One plate carries a bench machine's electrics, so they can be wired outside and lowered in. 200 a year.

Datum: front left floor standoff; x right, y rearward, in mm.
- M4 standoffs: x 0, 196, 444; y 0, 241. They hold the plate 6 above the floor.
- M4 screws from above, two per unit: drivers at x 26, 71, 116, 161, y 116 and 226; relay x 406, y 29 and 107; contactor x 326, y 33 and 103; terminals y 7, x 283 and 419.
- Supplies, threaded underneath, with access through the floor: M4, at most 4 deep, 150 x 50 about (329, 183); M3, at most 3 deep, 74 x 62 about (201, 63).
- Control board: M3 standoffs, 110 x 80 about (66, 58).
- Earth stud M4: (246, 7).
- Heater leads drop at y -19; a frame bar stands at y 260.
- The units weigh about 2.5 kg and need earthing.

The units need a flat, conducting base, and six standoffs share their 2.5 kg. I laser-cut a plain sheet of 1.5 mm 5052 and leave it bare, so every bare metal case is earthed through its seat or its screws. The drivers' cases are painted: each needs a serrated M4 washer under one screw head, to bite through to the metal.

The thickness suits the power supplies, whose screws mustn't go too deep. Through 1.5 mm, an M4 x 5 enters by 3.5 mm and an M3 x 4 by 2.5 mm, both within their limits.

So thin a sheet holds only two turns of M4. The other units therefore get 5.4 mm holes for pressed-in nuts, whose 2 mm bodies fit in the 6 mm under the plate. The control board's standoffs and the earth stud are pressed in too.

The outline is 458 x 255 mm, 7 mm outside the fixings. It stays 12 mm clear of the heater leads and of the frame bar behind.

The model, in build123d:

```python
"""Electrical plate. The brief's datum, the front left standoff, lies at x -201, y 432; z counts up from the plate's underside."""

from build123d import *

BOTH = (-1, 1)
CUT = Mode.SUBTRACT
CLEAR = {3: 3.4, 4: 4.5, 5: 5.5, 6: 6.6, 10: 11}
CLINCH = {3: (4.2, 6.3, 1.5), 4: (5.4, 7.9, 2)}
PLATE_X, PLATE_Y, PLATE_T = (-208, 250), (425, 680), 1.5  # the lane in front of it is left free for the heater leads
PLATE_FIXINGS = [(x, y) for x in (-201, -5, 243) for y in (432, 673)]
DRIVERS = [(x, 603) for x in (-175, -130, -85, -40)]
DRIVER_PITCH = 110
MOTOR_SUPPLY_AT = (128, 615)
MOTOR_SUPPLY_HOLES = [(a * 75, b * 25) for a in BOTH for b in BOTH]
LOGIC_SUPPLY_AT = (0, 495)
LOGIC_SUPPLY_HOLES = [(a * 37, b * 31) for a in BOTH for b in BOTH]
RELAY_AT, RELAY_PITCH = (205, 500), 78
CONTACTOR_AT, CONTACTOR_PITCH = (125, 500), 70
TERMINALS_AT, TERMINALS_PITCH = (150, 439), 136
BOARD_AT = (-135, 490)
BOARD_HOLES = [(a * 55, b * 40) for a in BOTH for b in BOTH]
PLATE_EARTH_AT = (45, 439)


def around(centre, points):
    return [(centre[0] + a, centre[1] + b) for a, b in points]


def patch(x0, x1, y0, y1, radius=0, mode=Mode.ADD):
    with Locations(((x0 + x1) / 2, (y0 + y1) / 2)):
        if radius:
            RectangleRounded(abs(x1 - x0), abs(y1 - y0), radius, mode=mode)
        else:
            Rectangle(abs(x1 - x0), abs(y1 - y0), mode=mode)


def discs(points, d, mode=CUT):
    with Locations(*points):
        Circle(d / 2, mode=mode)


UNIT_SCREWS = [(x, y + s * pitch / 2) for (x, y), pitch in [*[(d, DRIVER_PITCH) for d in DRIVERS], (RELAY_AT, RELAY_PITCH), (CONTACTOR_AT, CONTACTOR_PITCH)] for s in BOTH]
UNIT_SCREWS += around(TERMINALS_AT, [(s * TERMINALS_PITCH / 2, 0) for s in BOTH])

with BuildPart() as plate:
    with BuildSketch():
        patch(*PLATE_X, *PLATE_Y, 3)
        discs(PLATE_FIXINGS + around(MOTOR_SUPPLY_AT, MOTOR_SUPPLY_HOLES), CLEAR[4])
        discs(around(LOGIC_SUPPLY_AT, LOGIC_SUPPLY_HOLES), CLEAR[3])
        discs(UNIT_SCREWS, CLINCH[4][0])
        discs(around(BOARD_AT, BOARD_HOLES), CLINCH[3][0])
        discs([PLATE_EARTH_AT], 4)
    extrude(amount=PLATE_T)

result = plate.part
```
